- The rod runs along the top of a robot's forearm and carries the guide for the tool's hose.
- All its neighbours are clamps with a 30 mm bore. Positions along the rod, from its front end:
  - 0 to 40 mm: the socket of a tee clamp, which holds the hose guide. The guide's load acts up to 141 mm in front of the rod's end, 50 mm to one side and 72 mm above the rod's axis.
  - Centres at 184 and 474 mm: two foot clamps on the forearm, each 40 mm long.
  - Centre at 547 mm: a flange clamp, 40 mm long.
  - Behind it: a push-on end cap that needs 8 mm of rod.
- Load from the hose guide: up to 200 N in any direction, with the arm's acceleration and the hose's pull.
- The forearm's drives carry the rod's weight. Coolant mist, bare hands.
- One for each robot, 200 robots a year.

The clamps set the diameter at 30 mm, so the open questions are the material, the length, and solid or tube.

The load acts up to 305 mm in front of the first foot clamp's face. Its 200 N bend the rod with 61 N m, which is only 23 MPa in a solid 30 mm bar; the twist from its offset adds about 3 MPa of shear. Aluminium 6061-T6 is therefore ample. It weighs about 1.2 kg, where steel would weigh 3.4 kg and load the forearm's drives for nothing. A solid bar also cannot be crushed by the split clamps, as a thin tube could.

The length is 605 mm. The flange clamp ends at 567 mm, which leaves 38 mm for the cap and for shifting the clamp.

There are no holes, flats or threads: the clamps grip anywhere, so the guide can be set on the machine. The rod is sawn from bar and anodised against coolant and wear under the clamps. The saw leaves sharp edges, which can cut the bare hands that fit the rod, so each end gets a 1 mm x 45° chamfer before the rod is anodised.

The part in FreeCAD (millimetres):

```python
"""Guide rod."""

import FreeCAD as App
import Part
from FreeCAD import Vector

ROD_D = 30
CROSS_ROD_X = -405
ROD_SPAN = (CROSS_ROD_X + 18, 218)
span = ROD_SPAN
END_CHAMFER = 1  # takes off the saw's sharp edges, before anodising

bar = Part.makeCylinder(ROD_D / 2, span[1] - span[0])
ends = [e for e in bar.Edges if isinstance(e.Curve, Part.Circle)]
bar = bar.makeChamfer(END_CHAMFER, ends)

result = bar
Part.show(result)
```
